This pulley turns a robot's tool shaft through the flange of a ball spline nut. Datum: the flange's top face on the shaft's axis; z up, mm.
- Nut: flange 51 across and 9 thick, with six 3.4 holes on a 40 circle from 30°, and a slot for a 3 mm dowel at (−20, 0). Below, from z −9.5, a sleeve has M3 threads 10 deep in line with the holes. The flange lies at z −9 on bearing rings that stand on the sleeve's shoulder, and the screws clamp these too.
- Shaft: 20 across, sliding through.
- Belt: AT5, 25 wide, z 1 to 26, from an 18-tooth pinion; reduction about 2.8.
- Fixed screw heads stand up to z −2.1, beyond radius 30; a fixed plate lies at z −5.1.
- A lift screw, 15 across, stands 57 from the axis.
- Torque 20 N m, reversing, without play. A rubber ring on the shaft may land on the top with 540 N from the lift drive and 110 N of weight.
- Yearly need: 3,000.

Fifty teeth give 50/18 = 2.78 and a tip diameter of 78.4 mm, which clears the lift screw with the belt on. At 20 N m the belt pulls 500 N.

The pulley starts and stops with the tool, so it is aluminium 6061-T6, turned and hobbed. The toothed face is 26 mm wide for the 25 mm belt.

Below the teeth a 57 mm hub stays inside the ring of fixed screw heads. Its recess, 4 mm deep, fits over the flange and centres the teeth on the nut. A 22 mm bore clears the shaft.

Six M3 x 25 screws sink into deep counterbores and bear on 7.5 mm of metal over the flange. They reach 8 mm into the sleeve, so pulley, flange and sleeve are clamped together and friction carries the torque without play. A dowel hole, 5 mm deep, takes a pressed 3 mm pin for the flange's slot. Apart from the screws' wells, the top is flat for the rubber ring.

The part in build123d (millimetres):

```python
"""Quill pulley. Its z = 0 is the hub's lower end, 4 mm below the flange's top face."""

import math
from build123d import *

def polar(r, angle, about=(0, 0)):
    return about[0] + r * math.cos(math.radians(angle)), about[1] + r * math.sin(math.radians(angle))


def circle(d, count, start=0, about=(0, 0)):
    return [polar(d / 2, start + 360 * k / count, about) for k in range(count)]


def pitch_d(teeth, belt):
    return teeth * belt["pitch"] / math.pi


def tip_d(teeth, belt):
    return round(pitch_d(teeth, belt) - 2 * belt["cord"], 2)


CLEAR = {3: 3.4, 4: 4.5, 5: 5.5, 6: 6.6, 8: 9}
FIT = 0.04
EDGE = 0.5
DOWEL_DEPTH = 5
AT5 = dict(pitch=5, cord=0.61, root=2.5, tip=0.4, back=1.5)
GROOVE_DEPTH, GROOVE_FLANK = 1.1, 25
QUILL_TEETH = 50
HIGH_TEETH_Z = 286.5
HIGH_FACE = 26
B6809 = (45, 58, 7, 49)
HOUSING_Z = 225
HOUSING_HEIGHT = 54
HOUSING_FLOOR = 6
WAVE_GAP = 2
SPLINE_BEARINGS = (HOUSING_Z + HOUSING_FLOOR, HOUSING_Z + HOUSING_HEIGHT - WAVE_GAP - B6809[2])
NUT_FLANGE_D = 51
NUT_FLANGE = 9
NUT_FLANGE_Z = SPLINE_BEARINGS[1] + B6809[2]
SLEEVE_SCREWS = circle(40, 6, 30)
SLEEVE_DOWEL = (-20, 0)
SLEEVE_DOWEL_D = 3
NUT_TOP, QUILL_PULLEY_HUB, QUILL_PULLEY_SEAT = 4, 57, 11.5  # the pulley's recess centres it on the nut's flange
QUILL_PULLEY_Z = NUT_FLANGE_Z + NUT_FLANGE - NUT_TOP
QUILL_FACE = HIGH_TEETH_Z - QUILL_PULLEY_Z
QUILL_PULLEY_OUTSIDE = [(QUILL_PULLEY_HUB, 0, QUILL_FACE), (tip_d(QUILL_TEETH, AT5), QUILL_FACE, QUILL_FACE + HIGH_FACE)]
QUILL_PULLEY_INSIDE = [(NUT_FLANGE_D + 2 * FIT, 0, NUT_TOP), (22, NUT_TOP, QUILL_FACE + HIGH_FACE)]


def spun(points):
    """A solid of revolution about z from points of (diameter, z)."""
    return Solid.revolve(Face(Wire.make_polygon([(d / 2, 0, z) for d, z in points])), 360, Axis.Z)


def turned_profile(outside, inside=(), edge=EDGE):
    """Points of (diameter, z) round a turned piece, from its steps of (diameter, from, to), with its edges chamfered."""
    low, high = outside[0][1], outside[-1][2]
    bore = [(d, z) for d, z0, z1 in inside for z in (z0, z1)] or [(0, low), (0, high)]
    if bore[0][1] > low + 1e-6:
        bore = [(0, low), (0, bore[0][1])] + bore
    corners = [Vector(d / 2, z) for d, z in [(d, z) for d, z0, z1 in outside for z in (z0, z1)] + bore[::-1]]
    points = []
    for a, b, c in zip(corners[-1:] + corners, corners, corners[1:] + corners[:1]):
        size = round(min(edge, 0.3 * (a - b).length, 0.3 * (c - b).length), 1)
        points += [b + (a - b).normalized() * size, b + (c - b).normalized() * size] if b.X and size and (b - a).cross(c - b).Z > 0 else [b]
    return [(round(2 * p.X, 3), round(p.Y, 3)) for p in points]


def section(outside, inside=(), edge=EDGE):
    """The sketch that a turned piece is revolved from."""
    with BuildSketch(Plane.XZ) as sketch:
        Polygon(*[(d / 2, z) for d, z in turned_profile(outside, inside, edge)], align=None)
    return sketch.sketch


def blind_hole(d, depth, pilot, extra):
    """A hole down from z = 0, with its pilot drill's run-on and point."""
    end = -depth - extra
    return spun([(0, 1), (d, 1), (d, -depth), *([(pilot, -depth)] if pilot != d else []), (pilot, end), (0, end - 0.3 * pilot)])


def dowel_hole(d, at, face, depth, way=-1):
    """A reamed blind hole from a face along way."""
    with Locations(Location((*at, face), (0 if way < 0 else 180, 0, 0))):
        add(blind_hole(d, depth, round(d) - 0.2, 1), mode=Mode.SUBTRACT)


def belt_tooth(belt, reach, mode=Mode.ADD):
    """A belt's tooth, from its tip at the origin along +x."""
    half = belt["root"] / 2
    Polygon(*both_sides([(0, -half), (reach, -half - reach * math.tan(math.radians(GROOVE_FLANK)))]), align=None, mode=mode)


def grooves(teeth, belt, z0, z1):
    """Grooves of the belt's tooth form, with rounded tips."""
    tip = tip_d(teeth, belt) / 2
    with BuildSketch() as teeth_plan:
        Circle(tip)
        with PolarLocations(tip - GROOVE_DEPTH, teeth):
            belt_tooth(belt, GROOVE_DEPTH + 0.1, Mode.SUBTRACT)
        fillet(teeth_plan.vertices().filter_by(lambda v: math.hypot(v.X, v.Y) > tip - 0.01), belt["tip"])
    with BuildSketch(Plane.XY.offset(z0)) as sketch:
        Circle(tip + 1)
        add(teeth_plan.sketch, mode=Mode.SUBTRACT)
    extrude(sketch.sketch, amount=z1 - z0, mode=Mode.SUBTRACT)


def both_sides(half):
    """An outline that is symmetric about its first axis, from one side of it."""
    return half + [(u, -v) for u, v in half[::-1]]


with BuildPart() as pulley:
    revolve(section(QUILL_PULLEY_OUTSIDE, QUILL_PULLEY_INSIDE), Axis.Z)
    grooves(QUILL_TEETH, AT5, *QUILL_PULLEY_OUTSIDE[1][1:])
    top = QUILL_PULLEY_OUTSIDE[1][2]
    with Locations(*[(x, y, top) for x, y in SLEEVE_SCREWS]):
        CounterBoreHole(CLEAR[3] / 2, 3, top - QUILL_PULLEY_SEAT)
    dowel_hole(SLEEVE_DOWEL_D - FIT / 2, SLEEVE_DOWEL, NUT_TOP, DOWEL_DEPTH, way=1)

result = pulley.part
```
